An 800 W braking resistor is mounted in a machine's base under a slotted cover that is open at both ends. The part wanted here carries the resistor and cover, and keeps fingers out at those ends.

Datum: centre of the shelf's underside, x lengthwise.

- Base: M5 threads at x = ±209, y = ±40 mm, reached from above. Below the shelf the base is open between x = ±200 mm, or ±192 mm where y is beyond ±80 mm.
- Resistor: 350 x 60 x 60 mm, 2.1 kg, M4 screws at x = ±188 mm on the centreline.
- Cover: 440 mm long, standing 2 mm above the datum. Inside it is about 162 mm wide at the foot, 108 mm at the top and 94.5 mm high. M4 screws at x = ±150, y = ±93 mm.
- Cable: 16 mm gland through the end at -x, 26 mm up.
- Earth: M5 stud at x = -150, y = 55 mm.
- Surfaces get hot. 60 a year.

Since the cover is open at its ends, the shelf can close them itself: one strip of 2 mm DC01 with both ends folded up. This saves two end plates and their screws, and sheet steel stands the heat.

The ends are 94.5 mm high and taper from 157 to 106 mm wide, following the cover's sloping sides. About 2 mm of gap remains all round, so the cover drops on easily but no finger gets in.

The floor is 200 mm wide, enough to reach under the cover's screws. Six press-in M4 nuts hold cover and resistor, because nothing can be held from below once the shelf is mounted. A press-in stud takes the earth wire.

Four 5.5 mm holes pass the base's screws, and a 16.3 mm hole in one end takes the gland.

CAD program (OpenSCAD, mm):

```openscad
// Resistor shelf. Its ends are bent up and close the cover, which keeps fingers off the resistor.

$fn = 96;

CLEAR_5 = 5.5;
CLINCH_4 = 5.4;  // hole for a self-clinching nut
SHEET = 2;
THIN = 1.5;
BEND_R = 2;
CORD_GLAND_D = 16;
RESISTOR_GLAND_Z = 26;
SHELF_EARTH = [-150, 55];
COVER_L = 440;
COVER_TOP = 110;
COVER_FOOT = 164;
COVER_H = 96;
COVER_FLANGE = 18;
COVER_SCREW_AT = 150;
SHELF_SCREWS = [418, 80];
RESISTOR_SCREWS = 376;

COVER_W = COVER_FOOT + 2 * COVER_FLANGE;
END_FOOT = COVER_FOOT - 7;
END_TOP = COVER_TOP - 4;
END_H = COVER_H - THIN;

corner = BEND_R + SHEET;
eps = 0.1;

function corners_of(length, width) =
    [for (p = [[1, 1], [-1, 1], [-1, -1], [1, -1]]) [p.x * length / 2, p.y * width / 2]];

COVER_HOLES = corners_of(2 * COVER_SCREW_AT, COVER_W - 14);
RESISTOR_HOLES = [for (way = [-1, 1]) [way * RESISTOR_SCREWS / 2, 0]];

module drilled(d, places) {
    for (p = places)
        translate([p.x, p.y, -eps])
            cylinder(d = d, h = SHEET + 2 * eps);
}

// An upright rectangle with its two lower corners rounded.
module trough(length, bottom, top, r) {
    hull() {
        for (way = [-1, 1])
            translate([way * (length / 2 - r), bottom + r])
                circle(r);
        translate([-length / 2, top - 1])
            square([length, 1]);
    }
}

// The section of the sheet with both ends bent up.
module bent_strip() {
    difference() {
        trough(COVER_L, 0, END_H, corner);
        trough(COVER_L - 2 * SHEET, SHEET, END_H + 1, BEND_R);
    }
}

// The outline of the ends, which taper to fit in the cover.
module end_outline() {
    polygon([
        [END_FOOT / 2, 0], [END_FOOT / 2, corner + 1], [END_TOP / 2, END_H],
        [-END_TOP / 2, END_H], [-END_FOOT / 2, corner + 1], [-END_FOOT / 2, 0]
    ]);
}

difference() {
    union() {
        intersection() {
            rotate([90, 0, 0])
                linear_extrude(END_FOOT, center = true)
                    bent_strip();
            rotate([90, 0, 90])
                linear_extrude(2 * COVER_L, center = true)
                    end_outline();
        }
        translate([-(COVER_L - 2 * corner - 2) / 2, -COVER_W / 2, 0])
            cube([COVER_L - 2 * corner - 2, COVER_W, SHEET]);
    }

    drilled(CLEAR_5, corners_of(SHELF_SCREWS.x, SHELF_SCREWS.y));
    drilled(CLINCH_4, concat(COVER_HOLES, RESISTOR_HOLES));
    drilled(5, [SHELF_EARTH]);

    translate([-COVER_L / 2 - eps, 0, RESISTOR_GLAND_Z])
        rotate([0, 90, 0])
            cylinder(d = CORD_GLAND_D + 0.3, h = SHEET + 2 * eps);
}
```
